Each gripper has two of these levers, mirrored about its axis, so 1,000 a year are needed. A lever turns a piston rod's motion into a jaw's motion at right angles to it. Its datum is the pivot, a hardened 3.97 mm dowel. At mid-stroke the rod's groove is centred 10.9 mm to one side, and the jaw's pocket 8.4 mm straight ahead; both are 3.05 mm wide, and contact slides along them while the lever swings 11.4° each way. It works in a 4.1 mm slot, whose floor is 3.75 mm behind the pivot. The groove's floor is 12.6 mm to the side of the pivot, and the pocket's 10.2 mm ahead of it. The highest gripping loads are 83 N at the rod and 107 N at the jaw, over millions of cycles with occasional greasing. The dowel is pushed in after the lever is in place, up to 0.5 mm out of line.

Bore, sides and tips all wear, so the lever is milled from O1 tool steel, hardened, and ground in the bore and on both sides. It is the same on both sides and can be turned over, so one piece serves left and right.

Round tips of 1.5 mm radius roll and slide in the 3.05 mm slots with 0.05 mm of play. The thickness of 4 mm leaves 0.1 mm in the housing's slot. The 4 mm bore has 0.03 mm of play on the dowel, and 0.3 mm chamfers help to catch it. The hub leaves 1.6 mm of steel round the bore.

The arms swell from narrow waists into the hub through tangent arcs, with no sharp corner. The outer arm is stressed most: 107 N × 3.25 mm on a section 2.4 mm deep gives 91 MPa.

CAD program (FreeCAD, mm):

```python
"""Lever."""

import math

import FreeCAD as App
import Part
from FreeCAD import Vector

LEAD_IN = 0.3
ARM_IN, ARM_OUT = 10.9, 8.4  # to the rod's groove and to the jaw's pocket, square to each other
LEVER_T, LEVER_BORE, HUB_R, TIP_R = 4, 4, 3.6, 1.5
WAIST_IN, WAIST_OUT, CROTCH_R = 11, 5.2, 3.5  # radii of each arm's hollow flanks, and between the arms


def hollow(first, second, radius):
    """The hollow arc that touches two (centre, radius) circles, on the left of the way from first to second. Hollows have a negative radius."""
    (a, ra), (b, rb) = first, second
    span, da, db = b - a, abs(ra + radius), abs(rb + radius)
    angle = math.acos((da ** 2 + span.Length ** 2 - db ** 2) / (2 * da * span.Length))
    turn = App.Rotation(Vector(0, 0, 1), math.degrees(angle))
    return a + turn.multVec(span) * (da / span.Length), -radius


def lever_outline():
    """Eight tangent arcs, clockwise from the hub, as (start, end, centre, radius)."""
    hub, inner, outer = (Vector(0, 0, 0), HUB_R), (Vector(-ARM_IN, 0, 0), TIP_R), (Vector(0, ARM_OUT, 0), TIP_R)
    front, inside = hollow(inner, hub, WAIST_IN), hollow(hub, outer, WAIST_OUT)
    circles = [hub, hollow(hub, inner, WAIST_IN), inner, front, hollow(front, inside, CROTCH_R), inside, outer, hollow(outer, hub, WAIST_OUT)]
    ends = [a + (b - a) * (ra / (ra - rb)) for (a, ra), (b, rb) in zip(circles, circles[1:] + circles[:1])]
    return [(ends[k - 1], ends[k], *circle) for k, circle in enumerate(circles)]


edges = []
for start, end, centre, radius in lever_outline():
    # circles run counterclockwise, so the convex arcs are drawn from their end
    points = (end, start) if radius > 0 else (start, end)
    first, last = [math.atan2(p.y - centre.y, p.x - centre.x) for p in points]
    circle = Part.Circle(centre, Vector(0, 0, 1), abs(radius))
    edges.append(Part.ArcOfCircle(circle, first, last).toShape())

lever = Part.Face(Part.Wire(edges)).extrude(Vector(0, 0, LEVER_T))
lever = lever.cut(Part.makeCylinder(LEVER_BORE / 2, LEVER_T))

# the bore's rims are the only full circles
rims = [e for e in lever.Edges if len(e.Vertexes) == 1]
lever = lever.makeChamfer(LEAD_IN, rims)

result = lever.translated(Vector(0, 0, -LEVER_T / 2))
Part.show(result)
```
